- Carries a feeder cabinet's 1140 V auxiliaries, and screens the cable space behind from the front.
- Datum: centreline (x) and cabinet foot (z), in mm.
- It hangs on the front faces of two cross rails: M8 at x ±237.5, z 328 and 1128.
- Room: 650 between side rails, which are 40 high; 796 between the cabinet's walls; its floor at z 42; a cradle's underside at z 1150.
- Transformer, 9 kg, at (−110, 810): M6 at ±62.5, ±50; its mass lies 60 in front.
- Reactor, 3 kg, at (120, 810): M6 at ±50, ±47; mass 35 in front.
- Fuse bridge at (0, 1010): 4.2 mm screws at ±142, ±18.
- Circuit board at (7, 825): pillars at ±28, ±83, which earth it.
- Terminal rail: 4.2 mm screws at x −40 and 10, z 660.
- Hood: M6 posts at x ±245, z 705 and 1095.
- Cables: 40 mm bushings at (±170, 1060); ties at x ±100 and ±250, z 565.
- Masses are estimates. 300 a year.

One plate has to carry transformer, reactor and lighter gear, and cover the cable space. I laser cut it from 2 mm galvanised sheet and fold it. The zinc protects it without paint.

It measures 640 x 834 mm. The width leaves 5 mm to each side rail, and the top ends 6 mm under the cradle. Both long edges are folded forward, 20 mm deep overall. They stiffen the sheet, while its back stays flat against the cross rails.

Alone, it doesn't fully cover the cable space: above and below the side rails 398 − 320 = 78 mm stays open to each wall, and 310 − 42 = 268 mm under its foot, and an arm can reach bare 1140 V bars through these gaps. A wider plate wouldn't pass between the side rails. So I ask the cabinet's designer for four side screens and an apron, all flat and of the same 2 mm sheet, and the plate has the holes for them.

The side screens lie against the plate's back, from x 280 to 395 on each side: one from z 352 to 755, one from z 799 to 1105. They end at the side rails, since a longer one couldn't be brought in behind these. Two 4.2 mm screws hold each, through 5 mm holes in the plate at x ±305 and into 3.3 mm pilot holes in the screen. The lap of 40 mm keeps it from being pushed open. The upper ones are notched at their foot, from x 315 to 341 and up to z 815, for the cable that lies on the left rail.

The apron reaches from z 350 down to z 44, just over the floor. It comes in two halves, which pass the door frame easily and meet at the middle with a gap of 4 mm. Each hangs from the plate's lower M8 bolt and from one more at x ±47.5, where the cross rail has holes too; these four bolts are 20 mm long. The lowest side rails reach down to z 307, so a half ends at x 300 beside the bolts, inside the flange, and at x 395 from z 305 down.

With these pieces only openings for cables stay beside the rails, at most 42 x 39 and 33 x 47 mm. Fingers pass them, but no arm, and the bars are over 200 mm away.

Transformer and reactor stand out in front, but tip the plate very little: (9 × 60 + 3 × 35) × 9.81 / 800 = 8 N on the upper pair of bolts.

Transformer, reactor and hood get 6.6 mm clearance holes for M6. Light parts get 3.3 mm pilot holes, in which 4.2 mm screws form their own thread. The board's pillars are pressed into 7.2 mm holes, and this metal contact earths it.

The model, in build123d:

```python
"""Power plate. Its front on z = 0, y as the cabinet's height."""

import math
from build123d import *

def polar(radius, angle, about=(0, 0)):
    return about[0] + radius * math.cos(math.radians(angle)), about[1] + radius * math.sin(math.radians(angle))


def heading(a, b):
    return math.degrees(math.atan2(b[1] - a[1], b[0] - a[0]))


def turned(point, angle, to=(0, 0)):
    """A hole's place, once its pattern is turned by angle and the pattern's middle is put at `to`."""
    return polar(math.hypot(*point), heading((0, 0), point) + angle, to)


def corners(u, v):
    return [(a * u, b * v) for a in (-1, 1) for b in (-1, 1)]


T = 2  # the plate's sheet; the inside bend radius is one thickness
GRID = 25
BUS_LEVEL, SHELF_LEVEL, CRADLE_LEVEL, POST_LEVEL, CLEAT_LEVEL = LEVELS = (1925, 1700, 1125, 775, 325)
RAIL_RISE = 22
POLE_PITCH = 95
RAIL_PITCH, RAIL_DROP = POLE_PITCH / 2, 19  # a cross rail's holes; those of its hanging leg lie RAIL_DROP under its seat
PLATE_BOLT_X = 5 * RAIL_PITCH
APRON_BOLT_X = RAIL_PITCH  # the apron's inner bolts; its outer ones are the plate's own
POWER_PLATE_Z = (310, 1144)
SCREEN_SCREWS = [(s * 305, z) for s in (-1, 1) for z in (400, 700, 850, 1050)]  # two for each side screen, which lies behind the plate
FUSE_RAIL, POWER_GROMMETS = (0, 1010, 250), [(-170, 1060), (170, 1060)]  # the rail: x, z, length; the bushings: x, z
FUSE_BRIDGE_SCREWS = corners(142, 18)
COUPLING_AT = (7, 825)
COUPLING_POSTS = corners(28, 83)
CLINCH_PILLAR_D = 7.2
COIL_RAIL, POWER_TIES = (-15, 660, 100), [(x, 565) for x in (-250, -100, 100, 250)]
FRONT_GUARD_Z = 900
FRONT_GUARD_POSTS = corners(245, 195)
MAGNETICS = {  # place; limbs as (middle, width); window height, yoke, stack; spacer, screw, its length; bobbin wall, builds
    "Transformer": dict(at=(-110, 810), limbs=((-62.5, 25), (0, 50), (62.5, 25)), wound=(0,), window=75, yoke=25, stack=60, spacer=30, screw=(6, 100), wall=1.5, leads=(-9, 9), builds={"primary": 11, "barrier": 1, "secondary": 9}),  # EI core 150
    "Reactor": dict(at=(120, 810), limbs=((-50, 20), (0, 20), (50, 20)), wound=(-50, 0, 50), window=74, yoke=20, stack=30, spacer=20, screw=(6, 60), wall=1.5, leads=(7,), builds={"winding": 7, "wrap": 1}),
}
CUT = Mode.SUBTRACT


def across(axis, at):
    """The sketch plane square to an axis: x gives (y, z), y gives (x, z), z gives (x, y)."""
    return {"x": Plane.YZ.offset(at), "y": Plane.XZ.offset(-at), "z": Plane.XY.offset(at)}[axis]


def prism(axis, sketch, start, end, mode=Mode.ADD, taper=0):
    """Extrudes a sketch along an axis."""
    way = Vector(*[float(axis == a) for a in "xyz"]) * math.copysign(1, end - start)
    extrude(across(axis, start) * sketch, amount=abs(end - start), dir=way, taper=taper, mode=mode)


def bosses(axis, points, d, start, end, mode=Mode.ADD, taper=0):
    with BuildSketch() as rounds:
        with Locations(*points):
            Circle(d / 2)
    prism(axis, rounds.sketch, start, end, mode, taper)


def holes(axis, points, d, start, end):
    bosses(axis, points, d, start, end, CUT)


def pads(axis, points, w, h, r, start, end, mode=Mode.ADD, taper=0):
    with BuildSketch() as shapes:
        with Locations(*points):
            if 2 * r >= min(w, h):
                SlotOverall(max(w, h), min(w, h), rotation=90 * (h > w))
            elif r:
                RectangleRounded(w, h, r)
            else:
                Rectangle(w, h)
    prism(axis, shapes.sketch, start, end, mode, taper)


def windows(axis, points, w, h, r, start, end, taper=0):
    pads(axis, points, w, h, r, start, end, CUT, taper)


def folded(points, t, r=None):
    """The section of folded sheet: points run along one face, the metal lies to their left, bends have the inside radius r."""
    r = r or t
    path = [Vector(*p) for p in points]
    ways = [(b - a).normalized() for a, b in zip(path, path[1:])]
    lefts = [Vector(-w.Y, w.X) for w in ways]
    edges, ends = [], []
    for depth in (0, t):
        last = path[0] + lefts[0] * depth
        ends.append(last)
        for k, corner in enumerate(path[1:-1]):
            turn = math.atan2(ways[k].cross(ways[k + 1]).Z, ways[k].dot(ways[k + 1]))
            hand, face_r = (1, r + t) if turn > 0 else (-1, r)
            centre = corner - ways[k] * face_r * math.tan(abs(turn) / 2) + lefts[k] * hand * face_r
            arc = [centre + n * (depth - hand * face_r) for n in (lefts[k], (lefts[k] + lefts[k + 1]).normalized(), lefts[k + 1])]
            edges += [Edge.make_line(last, arc[0]), Edge.make_three_point_arc(*arc)]
            last = arc[2]
        ends.append(path[-1] + lefts[-1] * depth)
        edges.append(Edge.make_line(last, ends[-1]))
    return Face(Wire([*edges, Edge.make_line(ends[0], ends[2]), Edge.make_line(ends[1], ends[3])]))


def channel(w, depth, t):
    """The section of a U, its back on the first axis."""
    return folded([(-w / 2, depth), (-w / 2, 0), (w / 2, 0), (w / 2, depth)], t)


def tie_bridges(points, start, end, turn=0):
    """Pairs of slots in a plate on z, for cable ties round a loom that runs along x, or is turned from there."""
    slots = [turned((0, s * 4.5), turn, p) for p in points for s in (-1, 1)]
    windows("z", slots, *((3, 8) if turn else (8, 3)), 1.5, start, end)


def rail_seat(level):
    """Where cross rails lie on the depth rails of this level."""
    return level + RAIL_RISE


def plate_bolts(*levels):
    return [(s * PLATE_BOLT_X, rail_seat(level) - RAIL_DROP) for level in levels for s in (-1, 1)]


def fixings(x, z, length):
    """The two screws of a DIN rail."""
    reach = (length / 2 - 20) // GRID * GRID
    return [(x - reach, z), (x + reach, z)]


def core_bolts(core):
    return corners(core["limbs"][-1][0], (core["window"] + core["yoke"]) / 2)


with BuildPart() as plate:
    prism("y", Pos(0, -T) * channel(640, 20, T), *POWER_PLATE_Z)
    holes("z", plate_bolts(CRADLE_LEVEL, CLEAT_LEVEL), 9, -T, 0)
    holes("z", [(s * APRON_BOLT_X, rail_seat(CLEAT_LEVEL) - RAIL_DROP) for s in (-1, 1)], 9, -T, 0)
    holes("z", SCREEN_SCREWS, 5, -T, 0)
    holes("z", POWER_GROMMETS, 40, -T, 0)
    holes("z", [turned(p, 0, FUSE_RAIL[:2]) for p in FUSE_BRIDGE_SCREWS] + fixings(*COIL_RAIL), 3.3, -T, 0)
    holes("z", [turned(p, 0, COUPLING_AT) for p in COUPLING_POSTS], CLINCH_PILLAR_D, -T, 0)
    tie_bridges(POWER_TIES, -T, 0)
    holes("z", [(u, FRONT_GUARD_Z + v) for u, v in FRONT_GUARD_POSTS], 6.6, -T, 0)
    for core in MAGNETICS.values():
        holes("z", [turned(p, 0, core["at"]) for p in core_bolts(core)], core["screw"][0] * 1.1, -T, 0)

result = plate.part
```
